The painted front wall of a rack unit, 432 mm wide and 42.5 high, needs a thin facing round its controls, 4,000 a year. Positions are (x, z) from the wall's middle and the unit's underside. Lamps of 3 mm stand 0.25 proud of the wall at (−67, 21), (−67, 11), (−33, 16), (8.5, 11.5), (34.5, 11.5) and (117.5, 37), in 4 mm holes. Buttons of 11.3 mm move in 12 mm holes at (21.5, 11.5) and (138.5, 25), and a reset pin enters a 3 mm hole at (100, 9.5). The wall's windows are 21.5 × 17 for digits at (117.5, 24.5), and 14.5 × 17.2 and 17.4 × 14.6 for jacks at (158, 30.4) and (157.1, 11). Fingers touch it daily.

Polycarbonate film 0.25 mm thick, with adhesive on its back, brings the surface level with the lamp faces. It withstands fingers and cleaning, and adds almost nothing to the depth that the buttons must pass.

One piece covers all the controls, from x −88 to 214.5 and z 2 to 40.5. Every opening repeats the hole in the wall, so buttons and jacks pass freely and the digits stay in view, but the film has to be laid on accurately. Outer corners have a 3 mm radius, so they do not lift easily. The windows have 1 mm corners, where a sharp one would start a tear.

A steel-rule die cuts it in one stroke and costs little. The narrowest places are the 1.5 mm margins above the load lamp and the network jack; they need care when the backing is peeled off.

The model, in CadQuery:

```python
"""Overlay, drawn lying flat: y is the wall's z, and z = 0 is the adhesive back."""

import cadquery as cq

FILM = 0.25
OVERLAY_X, OVERLAY_Z, OVERLAY_R, WINDOW_R = (-88, 214.5), (2, 40.5), 3, 1
LAMP_HOLE = 4
KEY_HOLE, PREFERENCE, DATA_KEY = 12, (21.5, 11.5), (138.5, 25)
KEYS = [PREFERENCE, DATA_KEY]
RESET_HOLE, RESET = 3, (100, 9.5)
DIGITS, WINDOW = (117.5, 24.5), (21.5, 17)
INPUT_X, PREFERENCE_LAMP = -67, 13
LAMPS = [(INPUT_X, 21), (INPUT_X, 11), (-33, 16), *[(PREFERENCE[0] + s * PREFERENCE_LAMP, PREFERENCE[1]) for s in (-1, 1)]]
LOAD_LAMP = (DIGITS[0], 37)
CARD_X = 151.3
RJ45_Z = 30.4
RJ45_W = 16.2
RJ45_H = 13.5
RJ12_Z = 11
RJ12_W = 13.6
RJ12_H = 14
RJ12_CHIN = 2.4
PLAY_X = 1
PLAY_Z = 1
FRONT_HOLES = [(*at, LAMP_HOLE) for at in LAMPS + [LOAD_LAMP]] + [(*at, KEY_HOLE) for at in KEYS] + [(*RESET, RESET_HOLE)]
FRONT_WINDOWS = [(*DIGITS, *WINDOW), (CARD_X + RJ45_H / 2, RJ45_Z, RJ45_H + PLAY_X, RJ45_W + PLAY_Z),
                 (CARD_X + (RJ12_H - RJ12_CHIN) / 2, RJ12_Z, RJ12_H + RJ12_CHIN + PLAY_X, RJ12_W + PLAY_Z)]


def span(xs, ys, r):
    """A film-thick rounded rectangle between two x and two y values."""
    return (
        cq.Workplane("XY")
        .center(sum(xs) / 2, sum(ys) / 2)
        .rect(xs[1] - xs[0], ys[1] - ys[0])
        .extrude(FILM)
        .edges("|Z")
        .fillet(r)
    )


# adhesive film on the front wall; its clear windows are cut out
overlay = span(OVERLAY_X, OVERLAY_Z, OVERLAY_R)
for x, z, d in FRONT_HOLES:
    overlay = overlay.cut(cq.Workplane("XY").center(x, z).circle(d / 2).extrude(FILM))
for x, z, w, h in FRONT_WINDOWS:
    overlay = overlay.cut(span((x - w / 2, x + w / 2), (z - h / 2, z + h / 2), WINDOW_R))

result = overlay
```
